- What it does: the standing part of the servo motor that turns a robot's main axes; two alike per robot, 600 a year.
- Rating: 5.5 kW, 28 N m lasting, 5,000 rpm, with holding brake, resolver and radial shaft seal.
- Seat: flat face with a 180 mm pilot bore 4 mm deep and four M12 threads on a 215 mm circle. An oil room lies behind it.
- Rotor, measured from that face: 40 mm shaft up to 30 mm, 96 mm rotor from 30 to 165, then a 32 mm shaft to 222.
- Room: one of the two stands in a round cup of 308 mm; plugs must be reached inside it.
- Connections: one power plug (M40, six poles) and one resolver plug (M17, six poles), both entering across the motor's axis.

Winding, brake and resolver come as one bought unit, so what I settle is its envelope and its seat.

The flange is 190 mm square and 16 thick. Its corners are cut off 121 mm from the axis, which still leaves nearly 7 mm of metal outside the screw holes. A 3.5 mm high pilot centres it with 0.16 mm of play. An O-ring groove lies close round the pilot, inside the screws, and shuts in the oil at the flange. Along the shaft only the unit's own radial shaft seal keeps it from the winding and the brake, so the motor mustn't be ordered without one.

The body is 160 mm square with clipped corners. Two seams run round it, and a 110 mm round cap ends it at 240 mm. Inside, the bore leaves 0.6 mm round the rotor.

Both sockets stand on one side, 106 and 98 mm from the axis and 105 and 195 mm above the seat. One above the other, they can both be reached from the same direction. Each is as wide at its thread as its plug asks: 40 mm for the M40 power plug and 17 mm for the M17 resolver plug. A common size of 26 mm would be 14 mm too thin for the one and 9 mm too thick for the other, and neither could screw on. The power socket still stands 6 mm clear of the body.

The model, in CadQuery:

```python
"""A1 motor."""

import math
import cadquery as cq


def fourfold(corners):
    """An outline from its first eighth, mirrored about the diagonal and turned four times."""
    quarter = corners + [(y, x) for x, y in reversed(corners)]
    return [(x * c - y * s, x * s + y * c) for c, s in ((1, 0), (0, 1), (-1, 0), (0, -1)) for x, y in quarter]


CORD, GROOVE_W, GROOVE_DEEP = 2, 2.7, 1.5  # O-rings, ISO 3601: squeezed 25%, groove filled to 78%
FLANGE, CORNER, THICK = 190, 121, 16
PILOT, RING, CIRCLE, HOLE = 180, 181, 215, 13.5
BODY, CLIP, SEAMS, LENGTH = 160, 94, (60, 165), 222
CAP, TOTAL = 110, 240
SHAFT, ROTOR = 32, 96
POWER, SIGNAL, SOCKETS = (106, 0, 105), (98, 0, 195), (40, 17)  # across the threads: M40 power, M17 resolver
MOTOR_PILOT_H, PILOT_PLAY, SOCKET_NECK, SOCKET_REACH = 3.5, 0.16, 22, 22  # a thicker neck would stick out behind its socket


def prism(corner, r, z0, z1):
    return (
        cq.Workplane("XY", origin=(0, 0, z0))
        .polyline(fourfold([corner])).close()
        .extrude(z1 - z0)
        .edges("|Z").fillet(r)
    )


def make_motor():
    """Flange, stator housing, brake housing and resolver cap, with two sockets swivelled toward -y."""
    half, clip, pilot = BODY / 2, CLIP * math.sqrt(2), (PILOT - PILOT_PLAY) / 2

    motor = prism((FLANGE / 2, CORNER * math.sqrt(2) - FLANGE / 2), 4, 0, THICK)
    motor = motor.union(prism((half - 1.5, clip - half - 0.6), 4, THICK, LENGTH))
    for z0, z1 in zip((THICK - 1, *SEAMS), (*SEAMS, LENGTH - 2)):
        motor = motor.union(prism((half, clip - half), 5, z0 + 1, z1 - 1))

    pilot_and_cap = (
        cq.Workplane("XZ")
        .moveTo(0, -MOTOR_PILOT_H)
        .lineTo(pilot, -MOTOR_PILOT_H)
        .lineTo(pilot, 1)
        .lineTo(CAP / 2, 1)
        .lineTo(CAP / 2, TOTAL - 10)
        .tangentArcPoint((CAP / 2 - 6, TOTAL - 4), relative=False)
        .lineTo(CAP / 4, TOTAL - 4)
        .lineTo(CAP / 4, TOTAL)
        .lineTo(0, TOTAL)
        .close()
        .revolve(360, (0, 0), (0, 1))
    )
    cavity = (
        cq.Workplane("XZ")
        .polyline([
            (0, -MOTOR_PILOT_H),
            (SHAFT / 2 + 4.05, -MOTOR_PILOT_H),
            (SHAFT / 2 + 4.05, 29.9),
            (ROTOR / 2 + 0.6, 29.9),
            (ROTOR / 2 + 0.6, SEAMS[1] + 0.1),
            (SHAFT / 2 + 0.05, SEAMS[1] + 0.1),
            (SHAFT / 2 + 0.05, LENGTH + 1),
            (0, LENGTH + 1),
        ])
        .close()
        .revolve(360, (0, 0), (0, 1))
    )
    holes = cq.Workplane("XY").polarArray(CIRCLE / 2, 45, 360, 4).circle(HOLE / 2).extrude(THICK)
    groove = (
        cq.Workplane("XY")
        .circle((RING + CORD + GROOVE_W) / 2)
        .circle((RING + CORD - GROOVE_W) / 2)
        .extrude(GROOVE_DEEP)
    )
    motor = motor.union(pilot_and_cap).cut(cavity).cut(holes).cut(groove)

    for (x, y, z), d in zip((POWER, SIGNAL), SOCKETS):
        neck = (
            cq.Workplane("YZ", origin=(half - 3, y + SOCKET_REACH, z))
            .circle(min(d - 4, SOCKET_NECK) / 2)
            .extrude(x - (half - 3))
        )
        back = SOCKET_REACH + 14
        socket = (
            cq.Workplane("XY", origin=(x, y, z))
            .moveTo(0, 0)
            .lineTo(d / 2, 0)
            .lineTo(d / 2, back - 8)
            .tangentArcPoint((d / 2 - 8, back), relative=False)
            .lineTo(0, back)
            .close()
            .revolve(360, (0, 0), (0, 1))
        )
        motor = motor.union(neck).union(socket)
    return motor


result = make_motor()
```
